An electrical enclosure hangs under a clinic's ceiling, its floor 3.67 m up. Design its front cover, which a fitter removes from a ladder for service. Datum: mid-width, underside of the floor, front edges of the side walls.

- Side walls: outer faces at x = ±733, 685 mm high. Each has three M4 threads 16 mm behind its front edge, at heights of 60, 340 and 620 mm.
- Floor and roof reach 19.5 mm in front of the walls' edges. Their front corners are bevelled 14 x 14 mm.
- An earth lead with an M6 lug ends inside at x = −600, 290 mm up.
- Patients see it from below: no sharp corners.
- Nothing else may be mounted on it.
- The press brake folds 2 m.
- One per system, 12 systems a year.

Weight decides the material, because one person handles this cover on a ladder. In 2 mm aluminium it weighs just under 6 kg; the same sheet in steel would be about 17 kg.

It is a single U-shaped sheet, 1,470 mm wide and 685 mm high. Its front stands 0.5 mm clear of floor and roof. The sides return 50 mm and lap over the walls' outer faces, so the six M4 screws go in from the sides and the front stays plain. The two vertical bends have a 16 mm inner radius, which softens the visible corners and still clears the bevels behind them. The four free corners of the returns are cut with a 5 mm radius, because the brief rules out square ones.

With six plain holes, nothing would carry the cover once its screws are out. They sit at both ends, 1.47 m apart, so one fitter couldn't hold it while undoing the last one, and almost 6 kg could fall on whoever stands below. The top hole on each side is therefore a hook slot, 4.5 mm wide, that runs 10 mm down from the hole and then back to the rear edge, with its corners rounded 2 mm. The cover hangs on the two slackened top screws while the other four come out, and is lifted 10 mm and drawn forward from the middle. The earth lead still ties it then, and its nut can't be reached before: a metre of slack in the lead is asked of the wiring's designer, so that the cover can rest on the ladder while the nut is undone.

A 6 mm hole takes a press-in earth stud, flush outside. The sheet is laser cut, folded twice and powder coated, with the earth contact masked.

The model, in build123d:

```python
"""Enclosure cover. Hangs on its two top screws while the other four come out; only its earth lead goes to it.
x runs from mid-width and z up from the floor's underside; y runs to the rear, and y = 0 lies 308 mm behind the front edges of the side walls."""

import math
from build123d import *

X, Y, Z = Vector(1, 0, 0), Vector(0, 1, 0), Vector(0, 0, 1)
CLEAR = {3: 3.4, 4: 4.5, 5: 5.5, 6: 6.6, 8: 9, 10: 11}  # clearance holes
BEAM = 80
BEAM_Y = 12100
BEAM_BACK = BEAM_Y + BEAM / 2
BOX_HALF = 735
BOX_FRONT = 11810
BOX_LOW = 3670
BOX_TOP = 4355
SHEET = 2
CORNER_R = 16
COVER_RETURN = BOX_FRONT + 50
COVER_FIX = [(COVER_RETURN - 12, z) for z in (3730, 4010, 4290)]  # the last is the hook slot's
FREE_R, HOOK_DROP, HOOK_R = 5, 10, 2  # the returns' free corners; the hook slot's way down, and its corners
STUD_D = 6
COVER_EARTH = (-600, 3960)


def outline(*corners):
    """A face from corners (x, y) or (x, y, radius)."""
    points, stops = [Vector(*c[:2]) for c in corners], []
    for k, p in enumerate(points):
        r = corners[k][2] if len(corners[k]) > 2 else 0
        a, b = (points[k - 1] - p).normalized(), (points[(k + 1) % len(points)] - p).normalized()
        half = math.radians(a.get_angle(b)) / 2
        stops.append((p + a * (r / math.tan(half)), p + (a + b).normalized() * (r / math.sin(half) - r), p + b * (r / math.tan(half))) if r else (p,))
    edges = []
    for here, there in zip(stops, stops[1:] + stops[:1]):
        if len(here) == 3:
            edges.append(Edge.make_three_point_arc(*here))
        if (there[0] - here[-1]).length > 1e-6:
            edges.append(Edge.make_line(here[-1], there[0]))
    face = Face(Wire(edges))
    return face if face.normal_at().Z > 0 else -face


def folded(t, r, *path):
    """The section of a sheet t thick along its middle line, with the inner bend radius r, or that of a point (x, y, r)."""
    points, sides = [Vector(*p[:2]) for p in path], ([], [])
    for k, p in enumerate(points):
        a = (p - points[k - 1] if k else points[1] - p).normalized()
        b = (points[k + 1] - p).normalized() if k < len(points) - 1 else a
        out, turn, inner = Z.cross(a + b) * (t / 2 / (1 + a.dot(b))), a.cross(b).Z, path[k][2] if len(path[k]) > 2 else r
        for side, hand in zip(sides, (1, -1)):
            q = p + out * hand
            side.append((q.X, q.Y, 0 if abs(turn) < 1e-9 else inner + t * (turn * hand < 0)))
    return outline(*sides[0], *sides[1][::-1])


def bosses(d, length, way, *points, mode=Mode.ADD):
    """Cylinders that start at the points and run along way."""
    with Locations(*[Plane(origin=p, z_dir=way) for p in points]):
        Cylinder(d / 2, length, align=(Align.CENTER, Align.CENTER, Align.MIN), mode=mode)


def holes(d, depth, way, *points):
    bosses(d, depth, way, *points, mode=Mode.SUBTRACT)


def in_box(y, z):
    return y - BEAM_BACK, z - BOX_LOW


t, side, front, rear = SHEET, BOX_HALF - SHEET / 2, BOX_FRONT + SHEET / 2 - BEAM_BACK, COVER_RETURN - BEAM_BACK
(y, z), r = in_box(*COVER_FIX[-1]), CLEAR[4] / 2
low = z - HOOK_DROP
hook = outline((y - r, z + r, r), (y - r, low - r, HOOK_R), (rear + 1, low - r), (rear + 1, low + r), (y + r, low + r, HOOK_R), (y + r, z + r, r))
with BuildPart() as p:
    extrude(folded(t, CORNER_R, (-side, rear), (-side, front), (side, front), (side, rear)), BOX_TOP - BOX_LOW)
    fillet(p.edges().filter_by(Axis.X).group_by(Axis.Y)[-1], FREE_R)
    for s in (-1, 1):
        holes(CLEAR[4], t, X * -s, *[(s * BOX_HALF, *in_box(*spot)) for spot in COVER_FIX[:-1]])
    extrude(Plane.YZ.offset(-BOX_HALF) * hook, 2 * BOX_HALF, mode=Mode.SUBTRACT)  # through both returns
    rims = p.edges().filter_by(Axis.X).group_by(Axis.Y)[-1].group_by(Axis.Z)  # the slots' mouths lie between the free corners
    fillet(rims[1] + rims[2], HOOK_R)
    holes(STUD_D, t, Y, (COVER_EARTH[0], *in_box(BOX_FRONT, COVER_EARTH[1])))

result = p.part
```
